The work surface of a screen tester holds samples, dealers' fixtures and the moving gantry. x is from the middle, y from the front edge.

- It lies on a 550 x 450 cabinet top with M6 nuts at (-262.5, 12.5), (0, 12.5), (262.5, 12.5), (0, 437.5), (262.5, 437.5) and (-206.5, 431.5). Samples must slide over the screws.
- Fixtures: M6 threads on a 25 mm grid, 17 x 13, from (-150, 25).
- Gantry slide, removable and returning to its place: M6 screws at x = -243.5 and -206.5, y = 65, 215 and 362; 5 mm dowels at x = -225, y = 95 and 335. It tilts sideways with 130 N m.
- Underneath: a cover sheet with M3 screws at x = -137.5, 37.5 and 212.5, y = 62.5, 187.5 and 312.5, and an M4 earth screw at (-225, 200).
- Splinters and cleaner fall on it. Mass: 9 kg at most.
- 100 a year.

Nine kilograms over 550 x 450 rules out a thick steel plate: 10 mm of steel is 19 kg, of aluminium 6.7. So it is 6061-T6 precision plate, whose faces stay as bought, anodised against cleaner. Anodising insulates, and the gantry is earthed through the table: the earth screw's thread, a ring 12 across round it underneath and the slide's six M6 threads are therefore masked, so that they stay bare. The slide's screws carry the earth on by their heads, so the designer of the slide's base is asked to leave its six counterbores, 11 across, bare as well.

Ten millimetres gives the M6 threads nearly ten turns. The column of grid holes nearest the slide is the critical section: 450 - 13 x 6 = 372 mm of width remain, and 130 N m bends it to 130,000 x 6 / (372 x 10²) = 21 MPa.

The grid is tapped through, so splinters can be pushed out once the sheet below is off, and each mouth is countersunk to 6.6. The six cabinet screws sit in counterbores 6.5 deep, half a millimetre below the surface.

The slide's dowels are pressed into blind holes 7 deep. The sheet's M3 threads are blind too, from below, and fall midway between grid holes. The six cabinet holes are drilled first; the plate is screwed down through them, its edges are machined, with corners of radius 1, and the other holes are drilled. The sheet's threads follow from below.

CAD program (build123d, mm):

```python
"""Table."""

from collections import namedtuple
from build123d import *

PITCH = {3: 0.5, 4: 0.7, 5: 0.8, 6: 1.0, 10: 1.5}  # ISO 261 coarse
CLEAR = {3: 3.4, 4: 4.5, 5: 5.5, 6: 6.6}  # ISO 273 medium
CBORE = {3: (6.5, 3.5), 4: (7.5, 4.5), 5: (10, 5.5), 6: (11, 6.5)}  # across and deep, for ISO 4762 heads
DOWEL_TIGHT = 4.97
DOWEL_IN = 7
DOWEL_SLACK = 1  # a dowel's slot is so much longer than wide
EDGE = 0.5  # chamfer of edges and lead-ins
RUN_OUT = 3  # pitches drilled past a blind thread
REAM_STOCK, REAM_PAST = 0.2, 1
Row = namedtuple("Row", "kind size face at depth through sink along", defaults=(True, 0, None))
WAY = {"+X": (1, 0, 0), "-X": (-1, 0, 0), "+Y": (0, 1, 0), "-Y": (0, -1, 0), "+Z": (0, 0, 1), "-Z": (0, 0, -1)}
BOTH = (-1, 1)


def tapped(size, face, at, depth, through=False):
    return Row("tap", size, face, at, depth, through)


def reamed(size, face, at, depth, through=True, sink=0):
    return Row("ream", size, face, at, depth, through, sink)


def dowel_seats(face, at):
    return reamed(DOWEL_TIGHT, face, at, DOWEL_IN, False)


def counterbored(size, face, at, depth):
    return Row("clear", size, face, at, depth, True, CBORE[size][1])


def shifted(at, points):
    return [(at[0] + x, at[1] + y) for x, y in points]


WIDTH = 550
DEPTH = 450
SLIDE_W = 100
HOLD_DOWN, HOLD_DOWN_Y = {"Y": (40, 190, 337), "X": (390, 486)}, 18.5
HOLD_DOWELS = {"Y": (70, 310), "X": (370, 486)}
TABLE_T = 10
Y_SLIDE_X, Y_SLIDE_FRONT = (SLIDE_W - WIDTH) / 2, 25
GRID, GRID_FROM, GRID_COUNT = 25, (-150, 25), (17, 13)
GRID_MOUTH = 6.6  # the grid's threads are countersunk to this
TABLE_EDGE = 12.5
TABLE_CORNER = 1
TABLE_SCREW_X = [k * (WIDTH / 2 - TABLE_EDGE) for k in (-1, 0, 1)]
CHANNEL_SCREW = (Y_SLIDE_X + HOLD_DOWN_Y, 431.5)  # reached through a hole in the slide's base, so that the table lifts off with the gantry on it
FRONT_SCREWS = [(x, TABLE_EDGE) for x in TABLE_SCREW_X]
BACK_SCREWS = [CHANNEL_SCREW, *[(x, DEPTH - TABLE_EDGE) for x in TABLE_SCREW_X[1:]]]
DRIP_AT = (37.5, 187.5)
DRIP_SCREWS = [(i * 7 * GRID, j * 5 * GRID) for j in (-1, 0, 1) for i in (-1, 0, 1)]
TABLE_HOLES = {
    "clamp grid": tapped(6, "+Z", [(GRID_FROM[0] + i * GRID, GRID_FROM[1] + j * GRID, TABLE_T) for j in range(GRID_COUNT[1]) for i in range(GRID_COUNT[0])], TABLE_T, True),
    "cabinet screws": counterbored(6, "+Z", [(*at, TABLE_T) for at in FRONT_SCREWS + BACK_SCREWS], TABLE_T),
    "drip sheet screws": tapped(3, "-Z", [(*at, 0) for at in shifted(DRIP_AT, DRIP_SCREWS)], 6),
    "slide screws": tapped(6, "+Z", [(Y_SLIDE_X + s * HOLD_DOWN_Y, Y_SLIDE_FRONT + x, TABLE_T) for s in BOTH for x in HOLD_DOWN["Y"]], TABLE_T, True),  # masked from anodising: they earth the gantry
    "slide dowels": dowel_seats("+Z", [(Y_SLIDE_X, Y_SLIDE_FRONT + x, TABLE_T) for x in HOLD_DOWELS["Y"]]),
    "earth screw": tapped(4, "+Z", [(Y_SLIDE_X, 200, TABLE_T)], TABLE_T, True)}  # masked too, with a ring 12 across underneath
DOWN = (Align.CENTER, Align.CENTER, Align.MAX)
CUT = Mode.SUBTRACT


def block(x, y, z, mode=Mode.ADD):
    """A box between the limits x, y and z; a single number is a width about zero."""
    limits = [v if isinstance(v, tuple) else (-v / 2, v / 2) for v in (x, y, z)]
    with Locations(tuple(sum(v) / 2 for v in limits)):
        Box(*(abs(b - a) for a, b in limits), mode=mode)


def break_edges(piece, axis, ends=(0, -1), size=EDGE):
    """Chamfers all edges of the end faces along the axis."""
    faces = piece.faces().filter_by(axis).group_by(axis)
    chamfer([edge for k in ends for face in faces[k] for edge in face.edges()], size)


def dowel_slots(row):
    for at in row.at:
        with BuildSketch(Plane(at, x_dir=row.along, z_dir=WAY[row.face]).offset(-EDGE)) as section:
            SlotCenterToCenter(DOWEL_SLACK, row.size)
        extrude(section.sketch, EDGE - row.depth, mode=CUT)
        if not row.sink:
            extrude(section.sketch, EDGE, taper=-45, mode=CUT)


def drill(rows):
    for row in rows.values():
        if row.kind == "slot":
            dowel_slots(row)
        across = CLEAR[row.size] if row.kind == "clear" else row.size
        with Locations(*[Plane(at, z_dir=WAY[row.face]) for at in row.at]):
            if row.kind != "slot":
                Cylinder(across / 2, row.depth, align=DOWN, mode=CUT)
            if row.sink:
                Cylinder(CBORE[row.size][0] / 2, row.sink, align=DOWN, mode=CUT)
            if row.kind == "tap" and not row.through:
                Cylinder((row.size - PITCH[row.size]) / 2, row.depth + RUN_OUT * PITCH[row.size], align=DOWN, mode=CUT)
            if row.kind == "ream" and not row.through:
                Cylinder(round(row.size - REAM_STOCK, 1) / 2, row.depth + REAM_PAST, align=DOWN, mode=CUT)
            if row.kind == "ream" and not row.sink:
                Cone(across / 2, across / 2 + EDGE, EDGE, align=DOWN, mode=CUT)


with BuildPart() as table:
    block(WIDTH, (0, DEPTH), (0, TABLE_T))
    fillet(table.edges().filter_by(Axis.Z), TABLE_CORNER)
    break_edges(table, Axis.Z)
    drill(TABLE_HOLES)
    for name, mouth in (("clamp grid", GRID_MOUTH), ("cabinet screws", CBORE[6][0] + 2 * EDGE)):
        with Locations(*TABLE_HOLES[name].at):
            Cone(0, mouth / 2, mouth / 2, align=DOWN, mode=CUT)

result = table.part
```
